The top of a 6.4 kg drone battery must close the case, carry the lifting handle and get rid of 10 W from a switch board inside. Take the middle of the cell well and the plane of the case's screw posts as datum. The case's head is 232 mm wide and runs from 75 mm behind to 105 mm in front, with 12 mm corners. Its posts take 2.9 mm screws at (±107, −66) and (±107, 96), and its rim, 1.4 mm lower, carries a foam seal, which runs outside the posts. Every screw of lid and handle has a nylon washer under its head. The board's hot area, 66 by 26 mm, is centred at (20, 0), 25 mm down, under a soft heat pad 2 mm thick. Beside it, at (30, −28) and (21, 28), the heads of two live M6 screws reach up to 17 mm below the datum. The handle is a flat bar, 22 mm wide, held by two 4.2 mm screws at (±68, 0), and needs room for fingers beneath. A 12 mm push button goes at (88, −40). Rotor wash and spray reach the top. 20,000 are needed a year.

A plastic lid would seal and lift, but would hold the 10 W in. I die-cast it in A380, so the whole top is the heat sink. It is 232 by 180 mm, or 0.042 m²: in still air, at about 10 W/(m² K), 10 W warms it by some 24 K, and the rotor wash will do better.

The handle lies flat on the top, so fingers need a hollow under it. I sink a recess of 116 by 76 mm, 26 mm deep, into the lid. That also brings the metal close to the board, 2.8 mm above the live screw heads, so the recess can go no deeper. From the recess's floor a small well reaches down to the hot area and squeezes the heat pad from 2 to 1.6 mm. A shallow rim round its sole keeps the pad in place.

Recess and well can't drain, as the battery lies beneath them: they can hold 0.23 L of rain and spray just where the fingers go. So the flat top has a cast warning in front of the recess, where the liquid can't cover it, in letters 6 mm high and 0.4 mm proud, to wear gloves and tip the liquid out. The liquid still gathers there, so hands are safe only if the warning is heeded.

The wall is 2.2 mm almost throughout, well and recess included, so that it fills and cools evenly. The four lid screws sit in wells at the corners. Their holes and the handle's lie inside the foam seal, so the nylon washers must keep the spray out there. Paint protects the casting from spray.

The model, in build123d:

```python
"""Battery lid. Die-cast: it takes the 10 W of the pack's switch out into the downwash.
The plane of the case's screw posts is z = 20 here."""

import math
from build123d import *

DRAFT = 1.0
CAST_DRAFT = 2.0
CLEAR = {3: 3.4, 4: 4.5, 5: 5.5, 6: 6.4, 2.9: 3.3, 3.5: 3.9, 4.2: 4.7}  # clearance holes
CASE_WALL = 2.2
HEAD = [(116, -75, 12), (116, 105, 12)]
HEAD_H, LID_TOP, GRIP_SIZE, GRIP_FLOOR, HANDLE_SCREW = 20, 34, (116, 76, 16), 8, 68
LID_SCREWS = [(x, y) for x in (-107, 107) for y in (-66, 96)]
SINK_AT, SINK_SIZE, SINK_PAD_T = (20, 0), (66, 26, 4), 2
BMS_Z = -5
BUTTON_AT = (88, -40)
BUTTON_D = 12
WARNING = [(76, "WEAR GLOVES"), (64, "TIP LIQUID OUT")]  # each line's place in front of the recess
WARNING_FONT, WARNING_H = 8.5, 0.4  # capitals of this font size are 6 high
UP, DOWN = Vector(0, 0, 1), Vector(0, 0, -1)
FOOTED = (Align.CENTER, Align.CENTER, Align.MIN)
CUT = Mode.SUBTRACT


def lean(height, angle=DRAFT):
    return abs(height) * math.tan(math.radians(angle))


def at(points, z):
    return [(x, y, z) for x, y in points]


def pair(x, y=0):
    return [(-x, y), (x, y)]


def both_sides(right):
    return right + [(-x, *rest) for x, *rest in reversed(right) if x]


def oblong(w, h, r=0, x=0, y=0):
    return [(x + i * w / 2, y + j * h / 2, r) for i, j in ((1, -1), (1, 1), (-1, 1), (-1, -1))]


def outline(corners, inset=0, on=Plane.XY):
    """A face from corners (x, y, radius), anticlockwise, drawn in by inset."""
    points, turns = [Vector(c[0], c[1]) for c in corners], []
    for k, (p, c) in enumerate(zip(points, corners)):
        a, b = (p - points[k - 1]).normalized(), (points[(k + 1) % len(points)] - p).normalized()
        bend = math.atan2(a.cross(b).Z, a.dot(b))
        inward, half = UP.cross(a + b).normalized(), abs(bend) / 2
        p = p + inward * (inset / math.cos(half))
        r = max(c[2] - math.copysign(1, bend) * inset, 0.5) if len(c) > 2 and c[2] else 0
        turns.append((p - a * r * math.tan(half), p + inward * math.copysign(r / math.cos(half) - r, bend), p + b * r * math.tan(half), r))
    edges = []
    for turn, following in zip(turns, turns[1:] + turns[:1]):
        edges += [Edge.make_three_point_arc(*turn[:3])] if turn[3] else []
        edges.append(Edge.make_line(turn[2], following[0]))
    return on * Face(Wire(edges))


def tiers(corners, rows, on=Plane.XY, mode=Mode.ADD, ruled=True):
    """A loft through one outline at rows of (height, inset)."""
    return loft([outline(corners, inset, on.offset(z)) for z, inset in rows], ruled=ruled, mode=mode)


def pegs(places, d, length, way=UP, draft=0.0, mode=Mode.ADD):
    """Bosses that start with diameter d and narrow by the draft."""
    with Locations(*[Plane(p, z_dir=way) for p in places]):
        if draft:
            return Cone(d / 2, d / 2 - lean(length, draft), length, align=FOOTED, mode=mode)
        return Cylinder(d / 2, length, align=FOOTED, mode=mode)


def holes(places, d, depth, way=DOWN, draft=0.0):
    pegs(places, d, depth, way, draft, CUT)


head, grip, under = both_sides(HEAD), oblong(*GRIP_SIZE), LID_TOP - CASE_WALL
sink, sole, taper = oblong(*SINK_SIZE, *SINK_AT), BMS_Z + 0.8 * SINK_PAD_T, lean(LID_TOP - HEAD_H, 1.5)
with BuildPart() as lid:
    tiers(head, [(HEAD_H, 0), (LID_TOP, taper)])
    fillet(lid.edges().group_by(Axis.Z)[-1], 3)
    with BuildPart(mode=CUT):
        tiers(head, [(HEAD_H, CASE_WALL), (under, CASE_WALL + taper)])
        for x, y in LID_SCREWS:
            tiers(oblong(24, 24, 7, x + math.copysign(5, x), y + math.copysign(5, y)), [(HEAD_H, 0), (LID_TOP, -0.5)], mode=CUT)
    tiers(grip, [(GRIP_FLOOR - CASE_WALL, 2 - CASE_WALL), (under, -CASE_WALL)])  # room for the fingers under the handle
    tiers(grip, [(GRIP_FLOOR, 2), (LID_TOP, 0)], mode=CUT)
    tiers(sink, [(sole - 0.7, -1.8), (GRIP_FLOOR - 1, -2.4)])
    tiers(sink, [(sole - 0.7, -0.3), (sole, -0.2)], mode=CUT)  # holds the gap pad
    tiers(sink, [(sole + CASE_WALL, 0.3), (GRIP_FLOOR, -0.2)], mode=CUT)
    holes(at(LID_SCREWS, HEAD_H + CASE_WALL), 9.6, LID_TOP, UP, -CAST_DRAFT)
    holes(at(LID_SCREWS, HEAD_H + CASE_WALL), CLEAR[2.9], CASE_WALL, DOWN, -CAST_DRAFT)
    holes(at(pair(HANDLE_SCREW), LID_TOP), CLEAR[4.2], CASE_WALL, DOWN, -CAST_DRAFT)
    holes(at([BUTTON_AT], under), BUTTON_D + 0.05, CASE_WALL, UP, -CAST_DRAFT)
    with BuildSketch(Plane.XY.offset(LID_TOP)):  # recess and well can't drain; a tapered cutter engraves the die, and so gives the letters their draft
        for y, words in WARNING:
            with Locations((0, y)):
                Text(words, WARNING_FONT)
    extrude(amount=WARNING_H)

result = lid.part
```
